The drive reducer of our saw's carriage hangs in a lug at the end of a 25 mm deck plate. The lug is 340 mm wide and has a 234 mm hole. It needs stiffening from below, in two upright planes, each 100 mm to one side of the reducer's axis and under its screws.

Datum: under the deck's middle, x along the carriage. The lug ends at x = −1,000. The reducer's axis is at −830; its round well is 232 mm across and goes 86 mm down. Bearing shoes 200 mm long are centred at −580 and +580, and reach 45 mm down with their fittings. Under the first, an oil pipe crosses both planes, down to 53 mm. Screw heads pass 310 mm below.

The pinion, 338 mm below the deck, pulls up to 20 kN along x and reverses every stroke. Wet; 12 a year.

The pull tilts the reducer with 20 × 0.338 = 6.8 kN m. Beside the hole only 340 − 234 = 106 mm of the 25 mm plate is left, and half of that moment would bend it with some 300 MPa at every reversal. Two upright plates take this instead.

Each is laser-cut from 20 mm S355, 220 mm deep, welded under the deck and painted. It runs from x = −980 to +475, 5 mm short of the second shoe, and tapers to 25 mm there because the moment dies out.

- A notch 160 × 100 mm clears the well, which is 146 mm wide at the plate's near face.
- A notch 210 × 65 mm clears the first shoe and the oil pipe.
- Their inner corners have 20 mm radii against fatigue.

Under the well's inner half 120 mm of depth remains. Half the moment there gives 3.4 × 10⁶ / 48,000 = 71 MPa.

CAD program (CadQuery, mm):

```python
"""Deck rib. Holds the deck's lug against the traverse pinion's pull; x and z start under the deck's middle, y in the plate's own."""

import cadquery as cq

BRIDGE_LEDGE_BAR = dict(type="rect", w=70, h=20)
BRIDGE_TUBE = dict(type="box", w=200, h=600, wall=20, r=22)
MODULE = 4
PINION_TEETH = 25
PINION_R = MODULE * PINION_TEETH / 2
BEAM_Y = 290
BEAM_IN = BEAM_Y - BRIDGE_TUBE["w"] / 2
PAD_X = 580
BRIDGE_RACK_Y = -BEAM_IN + BRIDGE_LEDGE_BAR["w"] + 6
TRAVERSE_AT = (-830, BRIDGE_RACK_Y + PINION_R)
DECK_RIB_T = 20
DECK_RIB_H = 220
DECK_RIB_TOE = 25
DECK_RIB_TIP = (150, 80)
WELL_NOTCH, SHOE_NOTCH, NOTCH_R = (160, 100), (210, 65), 20

tip, corner, end = TRAVERSE_AT[0] - DECK_RIB_TIP[0], DECK_RIB_TIP[1], PAD_X - SHOE_NOTCH[0] / 2
piece = (
    cq.Workplane("XZ")
    .polyline([(tip, 0), (tip, corner - DECK_RIB_H), (tip + corner, -DECK_RIB_H), (-end, -DECK_RIB_H), (end, -DECK_RIB_TOE), (end, 0)])
    .close()
    .extrude(DECK_RIB_T / 2, both=True)
)
for x, (wide, deep) in ((TRAVERSE_AT[0], WELL_NOTCH), (-PAD_X, SHOE_NOTCH)):
    notch = cq.Workplane("XY").box(wide, DECK_RIB_T, 2 * deep).edges("|Y").fillet(NOTCH_R)
    piece = piece.cut(notch.translate((x, 0, 0)))

result = piece
```
